The power switch of a desktop robot sits at the rear rim of its base, facing outward. This part holds it there.

Interfaces, from the base's top face and the outside of the switch panel:
- Base: two M3 screws come up through it, 13 mm apart and 6 mm behind the panel's outside, and stand 3.2 mm above the base.
- Switch: rocker type, standard cut-out 19.2 × 13 mm, rim 21 × 15 mm. It snaps in from outside and clips behind a 2 mm panel.
- Its clips stand out 0.65 mm at each end. The body reaches 12.5 mm behind the panel and the terminals 7.5 mm further.
- Two wires leave inward, toward the middle of the base.

It is worked by finger, indoors. Ten are needed a year.

The switch dictates the panel: 2 mm thick, with a cut-out of 19.4 × 13.2 mm, since a printed opening comes out slightly tight. Behind it the inside is 21 mm wide, so the clips, 20.3 mm across, can spring out.

The rest is a short tunnel, 25 mm wide, 12 mm deep and 19.2 mm high, open at the back for the terminals and wires. Its floor is 4 mm thick and takes two 4 mm heat-set inserts for the base's screws. The upper edges are rounded by 2 mm.

It is printed in PLA with the panel on the bed. The visible face comes out flat, and the walls rise from it without support.

The part in CadQuery (millimetres):

```python
"""Switch holder. It stands on the base, open toward the base's middle; the outside of its panel is y = 0."""

import cadquery as cq

INSERT_D = 4
SHORT_INSERT_L = 4
LEAD_IN = 0.4
CUTOUT_L, CUTOUT_W, CUTOUT_PLAY = 19.2, 13, 0.2  # the switch's standard cut-out, and what a print adds to it
HOLDER_Y, HOLDER_W, HOLDER_L, HOLDER_WALL, HOLDER_PITCH = 96, 25, 12, 2, 13
HOLDER_H = SHORT_INSERT_L + CUTOUT_W + CUTOUT_PLAY + HOLDER_WALL
HOLDER_HOLES = [(s * HOLDER_PITCH / 2, HOLDER_Y - HOLDER_L / 2) for s in (-1, 1)]

behind = (True, False, False)
cutout = cq.Workplane("XY", origin=(0, -HOLDER_WALL, SHORT_INSERT_L)).box(
    CUTOUT_L + CUTOUT_PLAY, HOLDER_WALL, CUTOUT_W + CUTOUT_PLAY, centered=behind
)
cavity = cq.Workplane("XY", origin=(0, -HOLDER_WALL - HOLDER_L, SHORT_INSERT_L)).box(
    HOLDER_W - 2 * HOLDER_WALL, HOLDER_L, CUTOUT_W + CUTOUT_PLAY, centered=behind
)
holder = (
    cq.Workplane("XY", origin=(0, -HOLDER_L, 0))
    .box(HOLDER_W, HOLDER_L, HOLDER_H, centered=behind)
    .faces(">Z")
    .edges("|Y")
    .fillet(HOLDER_WALL)
    .cut(cutout)
    .cut(cavity)
)
inserts = (
    cq.Workplane("XY")
    .pushPoints([(x, y - HOLDER_Y) for x, y in HOLDER_HOLES])
    .circle(INSERT_D / 2)
    .extrude(SHORT_INSERT_L)
)
holder = holder.cut(inserts).faces("<Z").edges("%CIRCLE").chamfer(LEAD_IN)

result = holder
```
